A patrol robot's bumper is a flat aluminium plate with a rubber bar along its curved edge. I need the piece that joins them: it backs the bar when it hits something and stops it rolling off.

Take radii from the centre of the plate's edge arc and heights from the plate's underside. The edge is at radius 511.6 mm. The bar is 25 mm round, its middle at radius 513.6 and 8.7 below the plate, and it ends 23.9° either side of centre. A hollow in its nose comes back to radius 512.5; its rear face is at 499.6. Above the bar's middle, the rubber behind your piece is cut away to leave room for a weld. Stay between the hollow and the rear face, with rubber closed round your ends and underneath.

If the robot fails to stop, its drives push the bar back with 550 N, perhaps on 50 mm of its length. It works outdoors. Quantity: 400 a year.

A strip standing on edge gives the rubber a wall to press against and two faces to bond to. I cut it from 3.04 mm 5052 by laser, roll it to the bar's arc and weld its upper edge under the plate; both are then powder-coated together.

The strip runs from radius 506.6 to 509.6 mm. That leaves nearly 3 mm of rubber in front of it, before the hollow, and, below the bar's middle, 7 mm behind. It is 16 mm high, so it reaches 7.3 mm below the bar's middle and still has about 5 mm of rubber underneath.

The push acts 8.7 mm below the weld: 550 × 8.7 = 4,800 N mm. Over 50 mm of strip that is 62 MPa. Beside a weld 5052 goes soft and yields at 65 to 90 MPa, so the strip holds, with little to spare.

The weld can lie only behind the strip, since rubber fills the front. A bead on one side takes the bending through its throat: with 3 mm legs that would be about 130 MPa, too much. It must have 5 mm legs, over the strip's full length: the throat is then 3.5 mm and sees 47 MPa.

It stops 1° short of the bar at each end, about 9 mm, so the rubber covers the metal corners.

The model, in build123d:

```python
"""Apron rim. Rolled strip under the apron's edge, at the bar's height: it backs the bar's nose and keeps the bar from rolling off.

The apron is the bumper's plate. The centre of the arc is at x = 409.6, y = 0; z = 0 is the bar's middle, 8.74 below the plate's underside.
"""

import math
from build123d import *

SHEET = 3.04
PLATE = 4.76
APRON_TOP = 142
APRON_Z = APRON_TOP - PLATE
BAR_NOSE = 104
BAR_TIP = 60
BAR_Y = 208
BAR_D = 25
BAR_R = (BAR_Y**2 + (BAR_NOSE - BAR_TIP) ** 2) / (2 * (BAR_NOSE - BAR_TIP))
BAR_Z = APRON_TOP - 1 - BAR_D / 2
BAR_RIM_AT = 4
BAR_RIM_H = 16


def outline(points, radius=0):
    """A polygon with rounded corners; a third number gives a corner its own radius."""
    with BuildSketch() as shape:
        Polygon(*[p[:2] for p in points], align=None)
        for p in points:
            if r := p[2] if len(p) > 2 else radius:
                fillet(shape.vertices().sort_by_distance((*p[:2], 0))[0], r)
    return shape.sketch


def slab(x0, x1, y0, y1, radius=2):
    return outline([(x0, y0), (x1, y0), (x1, y1), (x0, y1)], radius)


BAR_SWEEP = math.degrees(math.asin(BAR_Y / BAR_R))
BAR_RIM_SWEEP = BAR_SWEEP - 1  # rim and hollow stop short of the bar's ends
BAR_AXIS = Axis((BAR_R - BAR_NOSE, 0, 0), (0, 0, 1))


def along_bar(section, sweep):
    """A section, drawn about the middle of the bar's nose, swept both ways along the bar's arc."""
    with BuildPart() as body:
        revolve(Plane.XZ * Pos(-BAR_NOSE, 0) * section, BAR_AXIS, sweep)
        mirror(about=Plane.XZ)
    return body.part


top = APRON_Z - BAR_Z

result = along_bar(slab(BAR_RIM_AT, BAR_RIM_AT + SHEET, top - BAR_RIM_H, top, 0), BAR_RIM_SWEEP)
```
